- Stiffens the flat top of a folded 4 mm steel hood, from below and across its width.
- Datum: the top's underside, on the centre line.
- The underside is flat to 227 mm each way. Then it bends and slopes to side walls 256 mm out, which it meets 29.5 mm lower.
- A firefighter may kneel above the part: 1,000 N at mid-width.
- Six cable lanes cross it at 25, 75 and 125 mm to each side, 23 mm below the datum. The cables are up to 10 mm thick and sit in rubber grommets made for 18 mm holes.
- About 100 mm is free below the top.
- Warm, damp air; vibration.
- The hood has two of these places, so 120 are needed a year.

A flat plate on edge is the cheapest stiffener for a sheet, and it can carry the cables too. I cut it by laser from 6 mm S235, 40 mm deep and 504 mm wide, and weld it along the top.

The cable holes decide the depth. Each 18 mm hole leaves 14 mm of plate above and 8 mm below. With 1,000 N at mid-width and supports at the walls, the section through the nearest hole, 25 mm off centre, sees 500 x 0.231 = 115.5 N m. Its second moment is about 27,300 mm4, so the lower edge carries 95 MPa, even without help from the sheet.

The upper corners are cut off along the hood's slopes. The plate ends 4 to 5 mm inside them and the side walls, so it clears the inside of the folds. The hood's paint covers it.

The part in OpenSCAD (millimetres):

```openscad
// Hood rib. X runs forward, Y left and Z up from the ground: the underside of the hood's top is at z = 576.

$fn = 96;

HULL_Y = 260;  // half width
PLATE_T = 4;
DECK_Z = 580;
DECK_Y = 232;
SHOULDER_Z = 548;
CEILING = DECK_Z - PLATE_T;
RIB_DEPTH = 40;
RIB_T = 6;
LANES = [-125, -75, -25, 25, 75, 125];
LANE_D = 18;
LANE_DROP = 23;

half = [
    [DECK_Y - 8, CEILING],
    [HULL_Y - 8, SHOULDER_Z - 4],
    [HULL_Y - 8, CEILING - RIB_DEPTH]
];

module profile() {
    difference() {
        polygon(concat(half, [for (i = [len(half) - 1 : -1 : 0]) [-half[i].x, half[i].y]]));
        for (y = LANES)
            translate([y, CEILING - LANE_DROP])
                circle(d = LANE_D);
    }
}

rotate([90, 0, 90])
    linear_extrude(RIB_T, center = true)
        profile();
```
